- The part joins a linear leg's hollow rod to the rod end above it. Datum: the rod's end face.
- Rod: 35 mm outside, with a 1 mm chamfer that leaves its end face 33 mm across, and an M24 x 1.5 thread 19 mm deep.
- Rod end: M16 shank, eye centre 73 mm above the datum, shank end 7 mm above it.
- A jam nut (24 mm across flats, 8 mm high) and a 1 mm tab washer lock the shank. One tab bends down and needs a flat to hold. The eye's neck starts at 49 mm.
- In a fall, past the bottom of the stroke, the part sinks into a round opening of 49.5 mm.
- Loads: 18 kN push in a fall, 15 kN pull at the upper stop.
- It must be held by a spanner while the nut is tightened.
- Indoors, in full view; 360 a year.

Spanner and tab both ask for flats, so the head is turned from 41 mm hexagon bar and needs no milling. Its corners measure 47.3 mm, which leaves 1.1 mm all round in the opening.

- **Below:** an M24 x 1.5 stud, 18 mm long, with a relief so that the shoulder seats on the rod. The push goes through that face: 18,000 / 403 mm² = 45 MPa.
- **Bore:** an M16 thread right through, drawn at its full 16 mm. The shank engages over 24 mm, one and a half diameters.
- **Weakest section:** the relief, 21.8 mm outside and 16 inside. The pull gives 15,000 / 172 mm² = 87 MPa.
- **Top:** 31 mm high, tapering to 26 mm, the size of the tab washer. With washer and nut it ends at 40 mm, 9 mm below the eye's neck.

303 stainless machines well and needs no coating that a spanner would chip.

CAD program (build123d, mm):

```python
"""Rod head."""

import math
from build123d import *

HEAD_THREAD = (24, 18)
HEAD_FLATS, HEAD_HEX, HEAD_HEIGHT, HEAD_TIP = 41, 19, 31, 26


def sin(degrees):
    return math.sin(math.radians(degrees))


def cos(degrees):
    return math.cos(math.radians(degrees))


def tan(degrees):
    return math.tan(math.radians(degrees))


def outline(points):
    """A flat face through the corners (x, y) or (x, y, radius)."""
    spots, corners, edges = [Vector(p[0], p[1]) for p in points], [], []
    for k, (point, here) in enumerate(zip(points, spots)):
        back, on = (spots[k - 1] - here).normalized(), (spots[(k + 1) % len(spots)] - here).normalized()
        r, half = point[2] if len(point) > 2 else 0, back.get_angle(on) / 2
        corners.append((here + back * r / tan(half), here + (back + on).normalized() * (r / sin(half) - r), here + on * r / tan(half)) if r else (here,))
    for corner, following in zip(corners, corners[1:] + corners[:1]):
        if len(corner) == 3:
            edges.append(Edge.make_three_point_arc(*corner))
        if (following[0] - corner[-1]).length > 1e-6:
            edges.append(Edge.make_line(corner[-1], following[0]))
    return Face(Wire(edges))


def prism(plane, points, low, high, mode=Mode.ADD):
    """Extrudes an outline on a plane from one height to another."""
    extrude(plane.offset(low) * outline(points), high - low, dir=plane.z_dir, mode=mode)


def turned(points, mode=Mode.ADD):
    """Revolves a half section of (radius, z) about the z axis."""
    revolve(Plane.XZ * outline(points), Axis.Z, mode=mode)


def hexagon(flats):
    return [(flats / 2 / cos(30) * cos(a), flats / 2 / cos(30) * sin(a)) for a in range(0, 360, 60)]


def rod_head_section():
    (thread, depth), corner = HEAD_THREAD, HEAD_FLATS / 2 / cos(30)
    return [(8, -depth), (thread / 2 - 1, -depth), (thread / 2, 1 - depth), (thread / 2, -3), (thread / 2 - 1.1, -3), (thread / 2 - 1.1, 0), (corner - 4, 0), (corner + 1, 2.5), (corner + 1, HEAD_HEX - 4), (HEAD_TIP / 2, HEAD_HEIGHT), (8, HEAD_HEIGHT)]


with BuildPart() as part:
    prism(Plane.XY, hexagon(HEAD_FLATS), -HEAD_THREAD[1], HEAD_HEIGHT)
    turned(rod_head_section(), Mode.INTERSECT)

result = part.part
```
